Users fill a cleaning robot's water tank through a 6.6 mm hole, 2.8 mm long, and this plug shuts it, lets air in as water leaves, holds back up to 60 mm of water and must not get lost. Taking the tank's underside on the hole's axis as datum, the plug sits in a well 8.2 mm wide that is open to the outside from x −6.8 to 18.3 mm and ends 4 mm below the tank, beyond which nothing may stand out. Toward −x the chassis leaves a gap of 1.5 mm under the tank, with a 2.4 mm peg at x −10; 50,000 plugs are needed a year.

One soft piece can be seal, vent, handle and tether together, so I press it in silicone.

The stem is 7.3 mm across, which squeezes it by 0.35 mm all round in the hole. A bead of 7.8 mm just past the hole's end keeps it from creeping out.

The stem is hollow, and a 1 mm skin across it has a 0.4 mm hole for air. Surface tension holds about 4 x 0.072 / 0.0004 = 720 Pa there, or 73 mm of water, against the 60 mm asked. That margin is thin and is to be tested.

The head is 10 x 7.8 mm and 3.5 mm thick, so it stays half a millimetre inside the well. From it a tongue 1.5 mm thick reaches to x 13, 2 mm off the tank. A fingertip is too broad for the 8.2 mm well, but past the tongue's end 5.3 mm are free, and there the corner of a fingernail or the tip of a key gets under it. The other way a strap 1.2 mm thick ends in an eye over the peg, shut in between chassis and tank.

CAD program (FreeCAD, mm):

```python
"""Fill plug."""

import math
import FreeCAD as App
import Part
from FreeCAD import Vector

FILL_D = 6.6
FILL_L = 4
PLUG_L, PLUG_W, PLUG_T, PLUG_SQUEEZE, AIR_HOLE = 10, 7.8, 3.5, 0.35, 0.4
TONGUE_L, TONGUE_T, STRAP_L, STRAP_W, STRAP_T, STRAP_PEG = 13, 1.5, 10, 3.6, 1.2, 2.4  # the plug's pull tongue and its tether


def slope(height, angle):
    return abs(height) * math.tan(math.radians(angle))


def peg(d, z0, z1, draft=0):
    """A round boss or hole, d across at z0, that narrows toward z1."""
    base, axis, height = Vector(0, 0, z0), Vector(0, 0, z1 - z0), abs(z1 - z0)
    if draft:
        return Part.makeCone(d / 2, d / 2 - slope(height, draft), height, base, axis)
    return Part.makeCylinder(d / 2, height, base, axis)


def turned(points, arc=360, start=0):
    """A profile of (x, z) points revolved about Z."""
    corners = [Vector(x, 0, z) for x, z in points]
    profile = Part.Face(Part.makePolygon(corners + corners[:1]))
    solid = profile.revolve(Vector(0, 0, 0), Vector(0, 0, 1), arc)
    return solid.rotated(Vector(0, 0, 0), Vector(0, 0, 1), start)


def oval(length, width, z0, z1, draft=0):
    """A drafted block with round ends, length x width at z0."""
    r0 = width / 2
    r1 = r0 - slope(z1 - z0, draft)
    x = length / 2 - r0
    corners = [Vector(-x, -r0, z0), Vector(-x, r0, z0), Vector(-x, r1, z1), Vector(-x, -r1, z1)]
    middle = Part.Face(Part.makePolygon(corners + corners[:1])).extrude(Vector(2 * x, 0, 0))
    half = [(0, z0), (r0, z0), (r1, z1), (0, z1)]
    right = turned(half, 180, -90).translated(Vector(x, 0, 0))
    left = turned(half, 180, 90).translated(Vector(-x, 0, 0))
    return middle.multiFuse([right, left]).removeSplitter()


r = FILL_D / 2
plug = oval(PLUG_L, PLUG_W, 0, -PLUG_T, 2)

# the tongue stands off the tank
tongue = oval(TONGUE_L, PLUG_W - 1.2, TONGUE_T - PLUG_T, -PLUG_T).translated(Vector(TONGUE_L / 2, 0, 0))

strap = Part.makeBox(STRAP_L, STRAP_W, STRAP_T, Vector(-STRAP_L, -STRAP_W / 2, -STRAP_T))
# its eye is shut in between chassis and tank
eye = peg(STRAP_PEG + 3.2, 0, -STRAP_T).translated(Vector(-STRAP_L, 0, 0))
eye_hole = peg(STRAP_PEG + 0.2, 0, -STRAP_T).translated(Vector(-STRAP_L, 0, 0))
strap = strap.fuse(eye).removeSplitter().cut(eye_hole)

stopper = turned([(0, 0), (r + PLUG_SQUEEZE, 0), (r + PLUG_SQUEEZE, FILL_L - 1), (r + PLUG_SQUEEZE + 0.25, FILL_L - 0.6), (r - 0.5, FILL_L + 0.8), (0, FILL_L + 0.8)])

plug = plug.fuse(tongue).removeSplitter()
plug = plug.fuse(strap).removeSplitter()
plug = plug.fuse(stopper).removeSplitter()
plug = plug.cut(peg(FILL_D - 3.4, FILL_L + 0.8, 0, 2))
plug = plug.cut(peg(FILL_D - 3.4, -PLUG_T, -1, 2))
plug = plug.cut(peg(AIR_HOLE, -1, 0))  # lets air in as the water leaves

result = plug.removeSplitter()
Part.show(result)
```
